- Sets the friction brake that keeps a microscope head from sinking. The user adjusts it for light or heavy heads, and it must then stay put.
- Datum: the column's middle plane, distances outward along the focus shaft.
- It turns on a fixed brass bush with an M20 x 1 thread, from 32 to 42.3 mm.
- The column's side lies at 33 mm. A 57 mm focus knob starts at 41 mm, so the gap between them is the only access.
- It presses a wave spring, 37 mm inside and 46 mm outside, against a washer at 41.5 mm. The spring must stay centred.
- The spring gives 38 N at 2 mm height and 48 N/mm; normal setting 38 N, heavy heads about 62 N.
- Setting torque: up to 0.4 N m, by hand with a simple pin.
- 3,000 stands a year, one in each.

Only 8 mm lies open between column and knob, so the collar is a plain disc, 6.3 mm thick, worked from its rim. It is turned from 6061-T6, with the radial holes drilled afterwards.

Its 46 mm diameter matches the spring's outside and supports all but the outer 0.5 mm, where the rim is chamfered. A 36.6 mm spigot, 0.7 mm high, keeps the spring centred. It leaves 1.3 mm to the washer, enough for the half turn that heavy heads need and more. On the 1 mm pitch, half a turn adds 0.5 x 48 = 24 N, which takes 38 N to 62 N.

Three 3 mm holes, 6 mm deep, take the pin. At 0.4 N m the rim force is 400 / 23 = 17 N. They stand a quarter turn apart, so another comes within reach as the collar turns.

The fourth quarter holds an M3 thread through to the bore, for a set screw that locks the collar on the bush. The wall there is 13 mm, so a 12 mm screw stays below the surface. A brass tip on it spares the bush's thread.

The model, in FreeCAD:

```python
"""Tension collar. z = 0 is its inner face, 33.2 mm from the column's middle plane at the normal setting; z points outward, to the spigot."""

import math
import FreeCAD as App
import Part
from FreeCAD import Vector

collar_d = 46
collar_t = 6.3
collar_thread = 20
wave_bore = 37
collar_spigot = 0.7
tommy_d, tommy_deep, tommy_angles = 3, 6, (90, 180, 270)  # the collar is turned with a pin

collar = Part.makeCylinder(collar_d / 2, collar_t)
collar = collar.makeChamfer(0.5, [e for e in collar.Edges if isinstance(e.Curve, Part.Circle)])
spigot = Part.makeCylinder((wave_bore - 0.4) / 2, collar_t + collar_spigot)
collar = collar.fuse(spigot).removeSplitter()

collar = collar.cut(Part.makeCylinder(collar_thread / 2, collar_t + collar_spigot))

mid = Vector(0, 0, collar_t / 2)
collar = collar.cut(Part.makeCylinder(3 / 2, collar_d, mid, Vector(1, 0, 0)))

for a in tommy_angles:
    out = Vector(math.cos(math.radians(a)), math.sin(math.radians(a)), 0)
    hole = Part.makeCylinder(tommy_d / 2, tommy_deep, mid + out * (collar_d / 2 - tommy_deep), out)
    collar = collar.cut(hole)

result = collar.removeSplitter()
Part.show(result)
```
